- Seals the lid of a cast box that holds a robot's circuit board.
- Datum: the box's rim.
- Box: an opening of 226 × 222 mm with 38 mm corners. Round it runs a ledge, 4 mm wide and 2.8 mm below the rim. The box is mounted with its opening facing sideways, so the ledge and the lid stand upright.
- Lid: flat 3 mm steel, which seats on the rim itself. Four M5 screws at (±110, ±108), outside the ledge, pull it down.
- Splashes from outside, 5 to 40 °C. The box has vents, so there is no pressure across the joint.
- The lid comes off for service and goes back on the same seal.
- 200 a year.

The lid stops on the rim, so the screws can't crush the seal; its thickness alone sets the squeeze. At 4 mm in a 2.8 mm deep ledge it is squeezed by 30 %, enough to follow a thin lid between four widely spaced screws.

That much squeeze calls for something soft. Closed-cell foam yields under a light lid and doesn't soak up water, where solid rubber would bow the steel between the screws.

The ring is 3.7 mm wide, 233.4 × 229.4 mm outside, and leaves 0.3 mm at the ledge's outer wall so it drops in. But the ledge has no inner wall and stands upright, so nothing would hold a loose ring: with the lid off, its top run would sag into the opening. The foam therefore has a self-adhesive back over the full 3.7 mm, and the ring is stuck to the ledge, which is first wiped free of grease. The ring runs in one piece inside the screws, so no hole pierces it. For 200 a year it is laser-cut from sheet, without a cutting die.

The model, in CadQuery:

```python
"""Board box gasket, drawn unsqueezed. z = 0 is its self-adhesive underside, on the ledge 2.8 mm below the box's rim; +z points to the lid."""

import cadquery as cq

BOARD_BOX = (240, 236)  # long, wide
TRAY_WALL = 7
GASKET = 4
GASKET_LEDGE = 4


def oblong(long, wide, corner):
    return cq.Sketch().rect(long, wide).vertices().fillet(corner).reset()


def opening_size(tray, more=0):
    long, wide = tray
    return long - 2 * (TRAY_WALL - more), wide - 2 * (TRAY_WALL - more), 38 + more


def tray_opening(tray, more=0):
    return oblong(*opening_size(tray, more))


tray = BOARD_BOX

opening = cq.Workplane("XY").placeSketch(tray_opening(tray)).extrude(GASKET)

result = (
    cq.Workplane("XY")
    .placeSketch(tray_opening(tray, GASKET_LEDGE - 0.3))
    .extrude(GASKET)
    .cut(opening)
)
```
